Two folding blades of a drone's propeller pivot 45 mm to each side of the motor's axis, and this part carries them from below while a 6 mm plate holds them from above. Each blade's eye is 38 mm across and makes a stack 17 mm high with its washers and spring; its pivot screw has an 8 mm shoulder. At 2,150 rpm a blade pulls outward with 3.5 kN and lifts 255 N about 0.5 m beyond its pivot, and it must fold at least 90 degrees each way by hand. The motor offers a flat face with four M6 threads on a 42 mm circle and a shaft head 29.96 mm across and 4 mm high. Some motors hang upside down. 360 a year.

Each blade's lift bends its mount by 255 N x 0.5 m, about 128 N m, on top of the 3.5 kN pull. So the hub is milled from 7075, with an 8 mm plate under the blades and a boss of 44 x 46 mm between them.

The boss is 17 mm high, the same as the blade stack, so the upper plate clamps on metal and the blades stay free to turn. It leaves 4 mm to each eye, and it stops the folding blades at 103 degrees.

Recess and both 8 mm pivot holes are cut in one set-up, which keeps the blades evenly placed about the shaft. The recess is 30 mm wide and 4.1 mm deep, so the hub seats on the motor's face, not on the shaft. On a hanging motor the thrust pushes the hub towards the motor; if the motor's face slipped along the shaft, the recess would meet the shaft's head after 0.1 mm. Four 6.6 mm holes take screws through the full height.

CAD program (build123d, mm):

```python
"""Hub. Centred on the shaft's head; its boss spaces the cap and stops the folding blades."""

import math
from build123d import *

THREAD = {3: (0.5, 2.5, 3.4), 4: (0.7, 3.3, 4.5), 5: (0.8, 4.2, 5.5), 6: (1, 5, 6.6), 8: (1.25, 6.8, 9)}
LEAD = 0.5  # lead-in chamfers
SHAFT_HEAD = 30
SHAFT_HEAD_H = 4
HUB_W = 46
HUB_T = 8
HUB_BOSS = 44
HUB_PCD = 42
HUB_BORE = 22
PIVOT_R = 45
PIVOT_HOLE = 8
BLADE_EYE = 38
BLADE_ROOT_T = 12
WASHER_T = 2
SPRING_FITTED = 1
HUB_GAP = BLADE_ROOT_T + 2 * WASHER_T + SPRING_FITTED
HUB_RECESS = SHAFT_HEAD_H + 0.1  # the hub seats on the bell, not on the shaft
LOW = (Align.CENTER, Align.CENTER, Align.MIN)


def polar(r, degrees):
    return Vector(r * math.cos(math.radians(degrees)), r * math.sin(math.radians(degrees)))


def ring_of(r, count, start=0):
    return [tuple(polar(r, start + 360 * i / count))[:2] for i in range(count)]


HUB_SCREWS = ring_of(HUB_PCD / 2, 4, 45)


def clear(size):
    return THREAD[size][2] / 2


def hub_plan():
    with BuildSketch() as plan:
        SlotOverall(2 * PIVOT_R + BLADE_EYE, BLADE_EYE)
        RectangleRounded(HUB_BOSS + 16, HUB_W, 12)
        fillet(plan.vertices().filter_by(lambda v: abs(abs(v.Y) - BLADE_EYE / 2) < 0.01 and abs(v.X) < PIVOT_R - 1), 10)
        with Locations(*HUB_SCREWS):
            Circle(clear(6), mode=Mode.SUBTRACT)
        with GridLocations(2 * PIVOT_R, 0, 2, 1):
            Circle(PIVOT_HOLE / 2, mode=Mode.SUBTRACT)
    return plan.sketch


def boss_plan():
    with BuildSketch() as plan:
        RectangleRounded(HUB_BOSS, HUB_W, 4)
    return plan.sketch


with BuildPart() as hub:
    extrude(hub_plan(), amount=HUB_T)
    extrude(Plane.XY.offset(HUB_T) * boss_plan(), amount=HUB_GAP)
    with Locations(*HUB_SCREWS):
        Cylinder(clear(6), HUB_T + HUB_GAP, align=LOW, mode=Mode.SUBTRACT)
    Cylinder(SHAFT_HEAD / 2, HUB_RECESS, align=LOW, mode=Mode.SUBTRACT)
    Cone(SHAFT_HEAD / 2 + LEAD, SHAFT_HEAD / 2, LEAD, align=LOW, mode=Mode.SUBTRACT)
    Cylinder(HUB_BORE / 2, HUB_T + HUB_GAP, align=LOW, mode=Mode.SUBTRACT)

result = hub.part
```
